Two vertical guide rods in a weight tower are fixed at the foot only. This part steadies their tops, and goes on after the weight plates have been lowered over them.

Datum: the underside of the tower's top member, midway between the rods.

- The rods are 19 mm in diameter and 127 mm apart. They end 65 mm below the datum.
- The top member is a box, 80 mm deep and 60 mm high, centred over the rods. Its front face has two M5 threaded inserts, 100 mm apart and 30 mm above the datum, with heads 1 mm proud.
- A 24 mm stem rises midway between the rods, to 15 mm below the datum. The cable that lifts it runs from its top up through the top member.
- The stack's top may rise to 90 mm below the datum; stay above that.

Expect 100 N fore and aft from the rods together. The part comes in from the front and is lowered. It must come off again for service. Quantity: 400 a year.

One bent sheet reaches from the top member's front face down and back under it to the rods. I use 3 mm S235, laser cut, bent once and powder coated, 170 mm wide.

The upright leg has two 6.5 mm holes for the M5 screws. It stands 1 mm off the member, to clear the inserts' heads.

The lower leg has two 19.5 mm holes, 127 mm apart, that drop over the rods. Its underside is 83 mm below the datum: above the stack's highest point, and low enough for the rods to stand 15 mm through the sheet.

A 30 mm wide slot, open to the rear, lets the 24 mm stem pass with 3 mm on each side. Its open end lets the part come off forward past the cable.

The upright leg is held at its screws, about 112 mm above the lower leg. There 100 N gives 11 Nm, or 47 MPa across the screw holes, and moves the rods about 0.6 mm. A thicker sheet would gain nothing useful. The 4.5 mm inside bend radius suits this thickness.

The part in FreeCAD (millimetres):

```python
"""Rod retainer."""

import FreeCAD as App
import Part
from FreeCAD import Vector

WALL = 2.5
SHEET = 3
RAIL_Z = 60
CROSS_W = 80
CROSS_H = 60
TOP_CROSS_Z = 1405
CABLE_HOLE = 25
RIVET_HEAD = 1
ROD_HOLE = 19.5
ROD_PITCH = 127
ROD_GAP = 65
RETAINER_W, RETAINER_SCREWS, ROD_GRIP = 170, 100, 18
ROD_Z = RAIL_Z - CROSS_H / 2 + WALL
ROD_L = TOP_CROSS_Z - CROSS_H / 2 - ROD_GAP - ROD_Z
RETAINER_Z = ROD_Z + ROD_L - ROD_GRIP


def rod_retainer_line():
    """x runs rearward from the rods, y up from the middle of the top crossmember."""
    x, y = -CROSS_W / 2 - RIVET_HEAD - SHEET / 2, RETAINER_Z + SHEET / 2 - TOP_CROSS_Z
    return (x, 20), (x, y), (25, y)


def strip(line, thickness, width, radius):
    """Sheet bent along a centre line in XY, as wide as width about z = 0."""
    (_, top), (x, y), (end, _) = line
    t = thickness / 2
    points = [
        (x - t, top),
        (x - t, y - t),
        (end, y - t),
        (end, y + t),
        (x + t, y + t),
        (x + t, top),
        (x - t, top),
    ]
    outline = Part.makePolygon([Vector(px, py, -width / 2) for px, py in points])
    solid = Part.Face(outline).extrude(Vector(0, 0, width))
    for corner, r in (
        (Vector(x - t, y - t, 0), radius + t),
        (Vector(x + t, y + t, 0), radius - t),
    ):
        edges = [e for e in solid.Edges if e.CenterOfMass.distanceToPoint(corner) < 1e-4]
        solid = solid.makeFillet(r, edges)
    return solid


r = (CABLE_HOLE + 5) / 2
cable_slot = Part.Face(Part.Wire([
    Part.Arc(Vector(0, 0, r), Vector(-r, 0, 0), Vector(0, 0, -r)).toShape(),
    Part.LineSegment(Vector(0, 0, -r), Vector(CROSS_W, 0, -r)).toShape(),
    Part.Arc(Vector(CROSS_W, 0, -r), Vector(CROSS_W + r, 0, 0), Vector(CROSS_W, 0, r)).toShape(),
    Part.LineSegment(Vector(CROSS_W, 0, r), Vector(0, 0, r)).toShape(),
])).extrude(Vector(0, -RETAINER_W, 0))
rod_holes = [
    Part.makeCylinder(ROD_HOLE / 2, RETAINER_W, Vector(0, 0, z), Vector(0, -1, 0))
    for z in (-ROD_PITCH / 2, ROD_PITCH / 2)
]
screw_holes = [
    Part.makeCylinder(3.25, CROSS_W, Vector(0, 0, s * RETAINER_SCREWS / 2), Vector(-1, 0, 0))
    for s in (-1, 1)
]

result = strip(rod_retainer_line(), SHEET, RETAINER_W, radius=2 * SHEET)
for tool in [cable_slot] + rod_holes + screw_holes:
    result = result.cut(tool)
Part.show(result)
```
